Needed: 200 a year of a part that trips the end-of-travel sensors of a linear-motor axis and tows its cable chain. Datum: carriage middle, centreline, axis underside; "left" is as you look back at the carriage from ahead.

- Carriage end face, 57 mm ahead of the middle: two M3 threads, 11 left, heights 45 and 59. An M10 nut, 13 across flats, sits on the centreline at height 52.
- Sensor forks: slots 4 mm wide, centred 27.75 left, open from height 10.1 to 16.6. Two forks stand 40 mm apart at each end of travel. The outer one must trip on an edge 1 mm behind the middle at one end, 53 mm ahead at the other. Both stay blocked for 11.5 mm more.
- Chain bracket: flat face 28.5 left, screws 30 and 39 ahead, height 24; pull under 5 N.
- Keep clear: motor coil out to 22 left and 56 ahead; rail ledge above height 31, from 28 left outward.
- Strong magnets nearby.

A thin blade has to run in a 4 mm slot beside magnets, so the part is 1.5 mm stainless 304, which magnets hardly pull and which does not rust. It is laser-cut and bent once.

The blade is centred in the slot with 1.25 mm on each side. Its lower edge, at height 11.5, is 1.4 mm above the slot's floor and reaches 5.1 mm into the fork. It runs from 1 mm behind the carriage's middle to 53 mm ahead. These 54 mm cover 40 + 11.5 = 51.5 mm, so both forks stay blocked to the end of an overrun.

Above the blade an arm up to height 30 passes 1 mm under the rail ledge. Its outer face takes the chain bracket on two M3 threads cut in the sheet. Three turns of thread are enough for a pull under 5 N.

The upright on the carriage's end is 9 mm wide, from 8 to 17 mm left. The M10 nut can stop at any angle, and its corners reach 13 / √3 = 7.5 mm, so the upright stays 0.5 mm clear of them. An inner edge at 7.5 mm left would clear a flat of the nut by 1 mm, but leave its corners no gap. The screw holes keep 1.3 mm of sheet beside them.

The model, in FreeCAD:

```python
"""X flag. The origin is the brief's datum; x runs ahead, z up, and left is -y."""

import FreeCAD as App
import Part
from FreeCAD import Vector

CLEARANCE = {2.5: 3.1, 3: 3.4, 4: 4.5, 5: 5.5}
FLOOR = 6


class TRACK:
    plate = 5
    magnet = 3.2


class COIL:
    height = 26
    gap = 0.8


COIL_BOTTOM = FLOOR + TRACK.plate + TRACK.magnet + COIL.gap
COIL_TOP = COIL_BOTTOM + COIL.height
CARRIAGE_L = 114
CARRIAGE_END = CARRIAGE_L / 2


class CHAIN:  # energy chain; it loops across the track, behind the coil
    bottom = 18
    holes = (6, 15)
    start = 24


class FLAG:  # it also tows the chain; its inner edge clears the corners of the absorber's nut
    t = 1.5
    front = -1
    rear = 53
    bottom = 11.5
    arm = 18.5
    top = 30
    inner = 8
    outer = 17
    head = 62.5
    holes = [(-11, 45), (-11, 59)]


class X:
    lane = 27.75
    chain_w = 12
    chain_z = CHAIN.bottom + chain_w / 2


def prism(points, way):
    return Part.Face(Part.makePolygon(points + points[:1])).extrude(way)


def flag_upright(m):
    """What lies on the carriage's end, as far as the bend of the blade."""
    bend = 1.5 * FLAG.t - m.lane
    corners = [(bend, FLAG.top), (-FLAG.outer, COIL_TOP), (-FLAG.outer, FLAG.head), (-FLAG.inner, FLAG.head), (-FLAG.inner, FLAG.arm), (bend, FLAG.arm)]
    upright = prism([Vector(CARRIAGE_END, y, z) for y, z in corners], Vector(FLAG.t, 0, 0))
    # the edges through the sheet, except the two at the bend
    edges = [e for e in upright.Edges
             if abs(e.CenterOfMass.x - CARRIAGE_END - FLAG.t / 2) < 1e-4 and e.CenterOfMass.y > -FLAG.outer - 0.1]
    return upright.makeFillet(2, edges)


def round_upright_edge(solid, x, y, r):
    middle = Vector(x, y, (FLAG.arm + FLAG.top) / 2)
    return solid.makeFillet(r, [e for e in solid.Edges if e.CenterOfMass.distanceToPoint(middle) < 1e-4])


m = X

inner, outer, back = FLAG.t / 2 - m.lane, -FLAG.t / 2 - m.lane, CARRIAGE_END + FLAG.t

corners = [(back, -FLAG.outer), (CARRIAGE_END, -FLAG.outer), (CARRIAGE_END, inner), (FLAG.front, inner), (FLAG.front, outer), (back, outer)]
blade = prism([Vector(x, y, FLAG.arm) for x, y in corners], Vector(0, 0, FLAG.top - FLAG.arm))
blade = round_upright_edge(blade, CARRIAGE_END, inner, FLAG.t)
blade = round_upright_edge(blade, back, outer, 2 * FLAG.t)

lower = Part.makeBox(FLAG.rear - FLAG.front, FLAG.t, FLAG.arm - FLAG.bottom, Vector(FLAG.front, outer, FLAG.bottom))

sheet = flag_upright(m).fuse(blade).fuse(lower).removeSplitter()

holes = [Part.makeCylinder(CLEARANCE[3] / 2, FLAG.t, Vector(CARRIAGE_END, y, z), Vector(1, 0, 0)) for y, z in FLAG.holes]
tow_holes = [Part.makeCylinder(3 / 2, FLAG.t, Vector(CHAIN.start + x, outer, m.chain_z), Vector(0, 1, 0)) for x in CHAIN.holes]
for hole in holes + tow_holes:
    sheet = sheet.cut(hole)

result = sheet
Part.show(result)
```
